This part closes the service opening in the back of a trade-fair machine's stand and carries the fan that cools the electrics inside. Five are needed a year. Positions are x from the centre line and height over the floor, in mm.

- Opening: 560 wide from height 80 to 290, then widening by 30 degrees a side to 1,120 at 775.
- The flat panel round it has M4 nuts at (0, 68), (±292, 68), (±292, 287), (±436, 537), (±581, 787) and (±194, 787).
- A mains inlet beside the opening begins at x = −320.
- Fan: 120 square, screw holes 105 apart, centred at (0, 620) on the inside, blowing out.
- Air must enter low down. Visitors' fingers must not get in.
- Mains voltage lies behind it, so it needs its own earth point.
- One person takes it off.

The panel round the opening is flat, so a flat sheet will do: 1.2 mm steel, laser cut and powder coated, about 5.5 kg. It follows the opening's outline and laps it by 22 mm. That puts the screws 12 mm outside the opening and 10 mm inside the door's edge, and keeps the side at x = −302, clear of the inlet. Eleven 5 mm holes give the M4 screws play over this width.

The fan's guard is cut into the sheet: eleven slots, 5 mm wide with 5 mm bars, about 50 cm² open. Low down, 22 slots of 100 x 5 mm give about 109 cm², twice the outlet, so the intake doesn't throttle the fan. A 5 mm slot stops a 12 mm test finger. A further 5 mm hole takes a clinched earth stud, where the coat is masked. Cut edges are broken by 0.3 mm, since hands hold the door there; round holes stay square for the stud.

CAD program (build123d, mm):

```python
"""Door."""

from math import radians, tan
from build123d import *

Z = Vector(0, 0, 1)
SIDES = (-1, 1)


def corners(dx, dy):
    """Four points, dx and dy apart, about the origin."""
    return [(i * dx / 2, j * dy / 2) for i in SIDES for j in SIDES]


END_LEAN = 30
SKIN_T = 1.2
EDGE_BREAK = 0.3
DOOR_L, DOOR_Z0, DOOR_KNEE, DOOR_Z1, DOOR_LAP, DOOR_SCREWS_OFF = 560, 80, 290, 775, 22, 12  # nearly the whole back comes off
DOOR_EARTH_AT, DOOR_VENT_Z = (-250, 115), 215
FAN_AT = (0, 620)
FAN_HOLES = corners(105, 105)
VENT_W, VENT_PITCH = 5, 10


def circles(points, d):
    """Round holes in the sketch."""
    with Locations(*points):
        Circle(d / 2, mode=Mode.SUBTRACT)


def mirrored(half):
    """A closed outline from its right half."""
    return half + [(-x, y) for x, y in reversed(half)]


def setback(angle, r):
    """How far a corner that turns by this angle shifts along its side when the outline grows by r."""
    return r * tan(radians(abs(angle) / 2))


def plate(blank, t):
    with BuildPart() as flat:
        extrude(blank, t, dir=Z)
    return flat.part


def shifted(points, by):
    return [(x + by[0], y + by[1]) for x, y in points]


def door_corners(grow):
    """The right half of the opening in the back, grown all round; above its knee it follows the stand's end."""
    side, lean = DOOR_L / 2 + grow, radians(END_LEAN)
    knee, top = DOOR_KNEE - setback(END_LEAN, grow), DOOR_Z1 + grow
    return [(side, DOOR_Z0 - grow), (side, knee), (side + (top - knee) * tan(lean), top)]


def door_outline(grow, r):
    with BuildSketch() as outline:
        Polygon(*mirrored(door_corners(grow)), align=None)
        fillet(outline.vertices(), r)
    return outline.sketch


def door_holes():
    low, knee, top = door_corners(DOOR_SCREWS_OFF)
    return [(0, low[1]), *mirrored([low, knee, ((knee[0] + top[0]) / 2, (knee[1] + top[1]) / 2), top, (top[0] / 3, top[1])])]


DOOR_HOLES = door_holes()


def door_blank():
    """x and the height over the floor. Air comes in at the foot, and leaves by the fan."""
    outline = door_outline(DOOR_LAP, 6)
    with BuildSketch() as blank:
        add(outline)
        circles(DOOR_HOLES + [DOOR_EARTH_AT], 5)
        with Locations((0, DOOR_VENT_Z)), GridLocations(2 * VENT_PITCH, 0, 22, 1):
            SlotOverall(100, VENT_W, rotation=90, mode=Mode.SUBTRACT)
        circles(shifted(FAN_HOLES, FAN_AT), 6)
        for k in range(-5, 6):  # the fan's guard
            with Locations((FAN_AT[0], FAN_AT[1] + k * VENT_PITCH)):
                SlotOverall(round(2 * (57 ** 2 - (k * VENT_PITCH) ** 2) ** 0.5), VENT_W, mode=Mode.SUBTRACT)
    return blank.sketch


skin = plate(door_blank(), SKIN_T)

across = lambda edge: abs(edge.length - SKIN_T) < 1e-4
with BuildPart() as sheet:
    add(skin)
    cuts = [face for face in sheet.faces() if any(map(across, face.edges()))]
    chamfer([edge for face in cuts for edge in face.edges() if not across(edge) and not edge.is_closed], EDGE_BREAK)

result = sheet.part
```
